A small round magnet on the end of a motor shaft tells a sensor the shaft's angle. This part carries the magnet.

Datum: the shaft's end face, z = 0, rising away from the motor.
- Shaft: steel, 7.98 mm across from z = -8 to 0, with a flat 0.5 deep from z = -5.5 to the end. The flat sets the angle.
- Magnet: 10 x 2.5 mm, magnetised across, its near face at z = 3 so that the steel doesn't draw off its field.
- Sensor: face at z = 6.9, on the axis. It bears 0.3 mm off centre in all; this part may use 0.05 mm.
- A fixed base with a 19 mm hole is slid over this part afterwards.
- Up to 5,000 rpm, both ways, at 95 °C.
- One per motor, 20,000 a year.

The hub has to be non-magnetic, run true and keep its angle, so it is turned from 6061-T6 bar. The magnet's seat is bored with the piece held on the diameter that was cut together with the shaft bore.

The 8 mm bore bottoms on the shaft's end, which sets the height without measuring. A 3 mm floor then puts the magnet at z = 3, clear of the steel. The seat is 10.05 mm across and 2 mm deep, so the magnet, which is glued in, stands 0.5 mm proud. Off centre, the glue gap adds 0.025 mm and the bore 0.01 mm. A 3.4 mm hole through the floor lets air out.

An M3 set screw at z = -3 bears on the flat. The outside is 17 mm: that gives 4.5 mm of thread, hides a 5 mm screw flush, and passes the 19 mm hole with 1 mm a side.

CAD program (OpenSCAD, mm):

```openscad
// Disc hub. It bottoms on the shaft's end, is clocked by a set screw on the shaft's flat, and holds the disc magnet clear of the steel.
// Z is measured from the motor's flange face here, so the shaft's end, z = 0 in the brief, is at Z = 103.

$fn = 96;
eps = 0.01;

EDGE = 0.3;
MOUTH = 0.2;
STUB_D = 8;
SHAFT_END = 103;
HUB_Z = 96;
HUB_D = 17;
HUB_END = 108;
HUB_VENT = 3.4;
HUB_SCREW_Z = 100;
DISC_Z = 106;
DISC_D = 10;
DISC_GLUE = 0.05;
HUB_SEAT_R = (DISC_D + DISC_GLUE) / 2;
HUB_OUTSIDE = [
    [HUB_D / 2 - EDGE, HUB_Z],
    [HUB_D / 2, HUB_Z + EDGE],
    [HUB_D / 2, HUB_END - EDGE],
    [HUB_D / 2 - EDGE, HUB_END]
];
HUB_SEAT = [
    [HUB_SEAT_R + EDGE, HUB_END],
    [HUB_SEAT_R, HUB_END - EDGE],
    [HUB_SEAT_R, DISC_Z],
    [HUB_VENT / 2, DISC_Z]
];
HUB_BORE = [
    [HUB_VENT / 2, SHAFT_END],
    [STUB_D / 2, SHAFT_END],
    [STUB_D / 2, HUB_Z + EDGE],
    [STUB_D / 2 + EDGE, HUB_Z]
];

function lean(depth, angle) = depth * tan(angle);

// A blind hole down from Z = 0, with a carbide drill's point and a chamfered mouth.
module drilled(d, depth, mouth) {
    rotate_extrude()
        polygon([
            [0, eps],
            [d / 2 + mouth, eps],
            [d / 2 + mouth, 0],
            [d / 2, -mouth],
            [d / 2, -depth],
            [0, -depth - lean(d / 2, 20)]
        ]);
}

module hub() {
    difference() {
        rotate_extrude()
            polygon(concat(HUB_OUTSIDE, HUB_SEAT, HUB_BORE));
        translate([HUB_D / 2, 0, HUB_SCREW_Z])
            rotate([0, 90, 0])
                drilled(3, HUB_D / 2 - 2, MOUTH);
    }
}

hub();
```
